A servo behind a robot's elbow drives a gear of 59 teeth, module 1.5, whose axis is 67.5 mm from the motor's. Seen from the motor's flange face, that gear's teeth lie from 52 to 64 mm, but the motor's shaft is only 35 mm long: 19 mm across, with a shoulder at 3 mm, a key 6 mm wide and an M6 thread in its end. On the gear's axis a second gear, 84 mm across, turns between 36 and 46 mm. Motor and pinion go in together through a 70 mm hole. Torque is 3.2 N m, 7.4 at the peak, at up to 4,500 rpm in grease. We need 300 pinions a year.

Centre distance and module settle the count: 2 × 67.5 / 1.5 − 59 = 31 teeth, 49.5 mm over the tips, which passes the 70 mm hole.

The difficulty is that the teeth belong 17 mm beyond the shaft's end. So the pinion is a long hub with its teeth at the far end, from 51 to 65 mm, 1 mm past the gear on either side. The hub is 32 mm across and misses the second gear by 67.5 − 42 − 16 = 9.5 mm; teeth along the full length would pass it by less than 1 mm.

The 19 mm bore runs right through, with a broached keyway, so a long M6 screw and a washer on the end draw the hub against the shaft's shoulder. At the keyway's corners 3.3 mm of wall remain. At the peak a tooth carries 7.4 / 0.023 = 320 N, little for hobbed and case-hardened 16MnCr5.

CAD program (CadQuery, mm):

```python
"""J4 pinion."""

import math
import cadquery as cq


def polar(radius, angle):
    return radius * math.cos(math.radians(angle)), radius * math.sin(math.radians(angle))


MOTOR_PILOT = 3                         # height of a motor's pilot, and of its shaft's shoulder
SHAFT_D = 19
KEY_WIDE, KEY_IN_HUB = 6, 2.8
BOX_BACK = 48
WRIST_MODULE = 1.5
PINION_COUNT = 31
BACKLASH = 0.05                         # of each gear. The flanks are ground to this after hardening, and stand here as ground; the hob leaves stock for it
GEAR_START, GEAR_END = 100, 112
PINION_START, PINION_END = GEAR_START - 1 - BOX_BACK, GEAR_END + 1 - BOX_BACK
PINION_HUB_D = 32
CHAMFER = 0.5


def half_gap(module, count, radius, backlash=BACKLASH):
    """Half the angle of a tooth gap at a radius, for a pressure angle of 20 degrees."""
    involute = lambda angle: math.tan(angle) - angle
    base = module * count / 2 * math.cos(math.radians(20))
    return math.degrees((math.pi * module / 2 + backlash) / (module * count) - involute(math.radians(20)) + involute(math.acos(min(1, base / radius))))


def tooth_gap(m, z, start, end):
    """A gap about +X."""
    root, tip = m * (z / 2 - 1.25), m * (z / 2 + 1.1)
    low = m * z / 2 * math.cos(math.radians(20))
    radii = [low + (tip - low) * f for f in (0, 0.12, 0.35, 0.65, 1)]
    flanks = [[polar(r, side * half_gap(m, z, r)) for r in radii] for side in (-1, 1)]
    feet = [polar(root, side * half_gap(m, z, root)) for side in (-1, 1)]
    return (
        cq.Workplane("XY", origin=(0, 0, start))
        .moveTo(*flanks[0][0])
        .spline(flanks[0][1:], includeCurrent=True)
        .lineTo(*flanks[1][-1])
        .spline(flanks[1][-2::-1], includeCurrent=True)
        .lineTo(*feet[1])
        .lineTo(*feet[0])
        .close()
        .extrude(end - start)
    )


hub_r, bore_r = PINION_HUB_D / 2, SHAFT_D / 2
tip_r = WRIST_MODULE * (PINION_COUNT + 2) / 2

body = (
    cq.Workplane("XZ")
    .polyline([
        (hub_r - CHAMFER, MOTOR_PILOT),
        (hub_r, MOTOR_PILOT + CHAMFER),
        (hub_r, PINION_START),
        (tip_r, PINION_START),
        (tip_r, PINION_END - CHAMFER),
        (tip_r - CHAMFER, PINION_END),
        (bore_r + CHAMFER, PINION_END),
        (bore_r, PINION_END - CHAMFER),
        (bore_r, MOTOR_PILOT + CHAMFER),
        (bore_r + CHAMFER, MOTOR_PILOT),
    ])
    .close()
    .revolve(360, (0, 0, 0), (0, 1, 0))
)

# a tooth stands on +X
gap = tooth_gap(WRIST_MODULE, PINION_COUNT, PINION_START, PINION_END).val()
gaps = (
    cq.Workplane("XY")
    .polarArray(0, 180 / PINION_COUNT, 360, PINION_COUNT)
    .eachpoint(lambda loc: gap.moved(loc))
)

keyway = (
    cq.Workplane("XY", origin=(0, 0, MOTOR_PILOT))
    .box(bore_r + KEY_IN_HUB, KEY_WIDE, PINION_END - MOTOR_PILOT, centered=(False, True, False))
)

result = body.cut(gaps).cut(keyway)
```
